Four wires leave a metal housing through one opening, and liquid epoxy is then poured in behind them. We need the part that fills this opening, protects the wires from the metal edge and holds back the epoxy until it cures.

Take the panel face as datum for heights. The opening starts there, open-ended, 29 mm wide. Its sides lean in 3° each, and it is 14.5 mm high with 1.5 mm top corners. The wall is 2.5 mm thick and leans inwards by 1.25°. The wires are 3.1 mm across, in a row at 6.6 mm pitch, centred 7.5 mm up. The epoxy stops 1.5 mm short of the panel face.

The part goes in from the open end, with the wires already through it, and must not touch the panel. It sees -20 to 95 °C and salt water. Quantity: 30,000 a year.

It has to seal against a thin liquid for a few hours only, since the cured epoxy seals afterwards. A soft push-in part is enough. I mould it in neoprene, to which epoxy bonds.

Two lips, 33 x 16.5 mm, overlap the wall by at least 2 mm on three edges. The groove between them is 2.3 mm for a 2.5 mm wall, so they pinch it. The neck is 0.5 mm oversize on each side. A ramp on the inner lip, 0.7 x 1.2 mm, leads it over the wall's edge and leaves 1.1 mm of grip.

The wire holes are 2.6 mm, a 16% squeeze on the wire, with 4 mm of rubber between them. Their outer mouths are countersunk.

The part sits 0.3 mm back from the panel face. That keeps it off the panel and still puts its edge 1.2 mm above the epoxy during the pour.

The model, in FreeCAD:

```python
"""Grommet. x = 0 lies on the outside of the end wall; the leads run along x.
z = 0 is the grommet's edge at the open end, GROMMET_Z above the panel face."""

import math

import FreeCAD as App
import Part
from FreeCAD import Vector

WALL = 2.5
NOTCH_W, NOTCH_H, NOTCH_R, NOTCH_DRAFT = 29, 14.5, 1.5, 3
GROMMET_W, GROMMET_H, GROMMET_R, GROMMET_Z = 33, 16.5, 1, 0.3
OUTER_LIP, RIM_R = 2, 0.4
INNER_LIP, LIP_SQUEEZE, SIDE_SQUEEZE = 1.5, 0.2, 0.5
RAMP_W, RAMP_H = 0.7, 1.2  # leads the inner lip over the wall
LEAD_PITCH, LEAD_Z = 6.6, 7.5
LEAD_HOLE, LEAD_IN = 2.6, 0.5  # grips an AWG15 lead, 3.1 across
EPS = 1e-4


def standing_block(width, height, length, radius, draft=0):
    """A block along x from the origin, standing on z = 0, its upper corners rounded."""
    low = width / 2
    high = low - height * math.tan(math.radians(draft))
    outline = Part.makePolygon([
        Vector(0, -low, 0),
        Vector(0, low, 0),
        Vector(0, high, height),
        Vector(0, -high, height),
        Vector(0, -low, 0),
    ])
    block = Part.Face(outline).extrude(Vector(length, 0, 0))
    corners = [e for e in block.Edges
               if abs(e.CenterOfMass.x - length / 2) < EPS and e.CenterOfMass.z > height - EPS
               and abs(e.CenterOfMass.y) > EPS]
    return block.makeFillet(radius, corners)


def notch(wider=0):
    """The notch in the end wall, which the grommet's neck fills."""
    return standing_block(NOTCH_W + 2 * wider, NOTCH_H, WALL, NOTCH_R, NOTCH_DRAFT)


groove = WALL - LIP_SQUEEZE

outer = standing_block(GROMMET_W, GROMMET_H, OUTER_LIP, GROMMET_R)
outer.translate(Vector(-OUTER_LIP, 0, 0))
rim = [e for e in outer.Edges
       if e.CenterOfMass.x < -OUTER_LIP + EPS and e.CenterOfMass.z > EPS]
outer = outer.makeFillet(RIM_R, rim)

inner = standing_block(GROMMET_W, GROMMET_H, INNER_LIP + LIP_SQUEEZE, GROMMET_R)
inner.translate(Vector(groove, 0, 0))
ramp = Part.Face(Part.makePolygon([
    Vector(groove, -GROMMET_W, GROMMET_H - RAMP_H),
    Vector(groove + RAMP_W, -GROMMET_W, GROMMET_H),
    Vector(groove, -GROMMET_W, GROMMET_H),
    Vector(groove, -GROMMET_W, GROMMET_H - RAMP_H),
])).extrude(Vector(0, 2 * GROMMET_W, 0))
inner = inner.cut(ramp)

neck = notch(SIDE_SQUEEZE).translated(Vector(0, 0, -GROMMET_Z))
neck = neck.common(Part.makeBox(WALL, GROMMET_W, GROMMET_H, Vector(0, -GROMMET_W / 2, 0)))

grommet = outer.multiFuse([neck, inner]).removeSplitter()

along = Vector(1, 0, 0)
for i in range(4):
    lead = Vector(-OUTER_LIP, (i - 1.5) * LEAD_PITCH, LEAD_Z - GROMMET_Z)
    grommet = grommet.cut(
        Part.makeCylinder(LEAD_HOLE / 2, OUTER_LIP + WALL + INNER_LIP + 1, lead, along))
    grommet = grommet.cut(
        Part.makeCone(LEAD_HOLE / 2 + LEAD_IN, LEAD_HOLE / 2, LEAD_IN, lead, along))

result = grommet
Part.show(result)
```
